Design the button that passes a thumb's push through a drone's back cover to a tactile switch.

Heights are from the circuit board's upper face, on the switch's axis. The switch's plunger is 2 mm across, its top is at 1.5 mm, and it travels 0.25 mm at 1.6 N. The cover has a 5.0 mm round bore. The boss round that bore ends at 4.7 mm, and the cover's outer face is at about 5.9 mm. A rib 0.9 mm wide hangs from the cover, 2.6 to 4.2 mm ahead of the axis, down to 3.0 mm.

The button must not fall out or turn, and must never hold the switch down, whatever the tolerances. It should carry a power mark that can't rub off. Allow for a hard press of 10 N. Yearly need: 200,000.

The button has to be trapped yet loose, so a flange does most of the work. It is 6.8 mm across and 0.9 mm thick, too wide for the 5.0 mm bore. At rest its upper face is 0.3 mm below the cover's boss, and that slack keeps tolerances from pressing the switch.

The cap is 4.76 mm across, which leaves 0.12 mm all round, and ends about flush with the cover. A stem 2 mm across at its foot stands on the plunger. At 10 N it sees 10/3.14 = 3.2 MPa, which is little for ABS.

A 1.2 mm slot in the flange runs on the cover's rib and keeps the mark upright. The rib reaches below the flange even when the button is pressed. The mark is sunk into the cap, 0.35 mm deep, so there is no print to wear away.

The mould parts within the flange and is gated there, where the cover hides the trace.

The part in build123d (millimetres):

```python
"""Power button."""

from functools import cache
from build123d import *

STOUT_WALL = 0.9
BUTTON_D = 5
BUTTON_TOP = 44
BUTTON_SEAT = 42.4
SWITCH_H = 1
PLUNGER_H = 0.5
INDICATOR_TOP = 38
LOW = (Align.CENTER, Align.CENTER, Align.MIN)


def level(z, way=1, at=(0, 0)):
    """A level sketch plane that faces up (1) or down (-1)."""
    return Plane((*at, z), x_dir=(way, 0, 0), z_dir=(0, 0, way))


def turned(profile):
    """A solid of revolution about z from its (r, z) outline."""
    with BuildPart() as p:
        with BuildSketch(Plane.XZ):
            with BuildLine():
                Polyline(*profile, close=True)
            make_face()
        revolve(axis=Axis.Z)
    return p.part


@cache
def make_power_button():
    """Its origin is the flange's upper face."""
    top, r, foot = BUTTON_TOP - BUTTON_SEAT, BUTTON_D / 2 - 0.12, INDICATOR_TOP + SWITCH_H + PLUNGER_H - BUTTON_SEAT
    with BuildPart() as p:
        add(turned([(0, foot), (1, foot), (1.05, -STOUT_WALL), (r + 1, -STOUT_WALL), (r + 1, 0), (r, 0), (r - 0.03, top), (0, top)]))
        with Locations((0, BUTTON_D / 2 + 1, -STOUT_WALL)):
            Box(STOUT_WALL + 0.3, 2, STOUT_WALL, align=LOW, mode=Mode.SUBTRACT)  # keyway
        with BuildSketch(level(top, -1)):
            Circle(r + 0.2)
            Circle(1.7, mode=Mode.SUBTRACT)
            Rectangle(2.3, 4, align=(Align.CENTER, Align.MIN), mode=Mode.SUBTRACT)
            Circle(0.7)
            Rectangle(0.5, 3, align=(Align.CENTER, Align.MIN))
        extrude(amount=0.35, mode=Mode.SUBTRACT)
    return p.part


result = make_power_button()
```
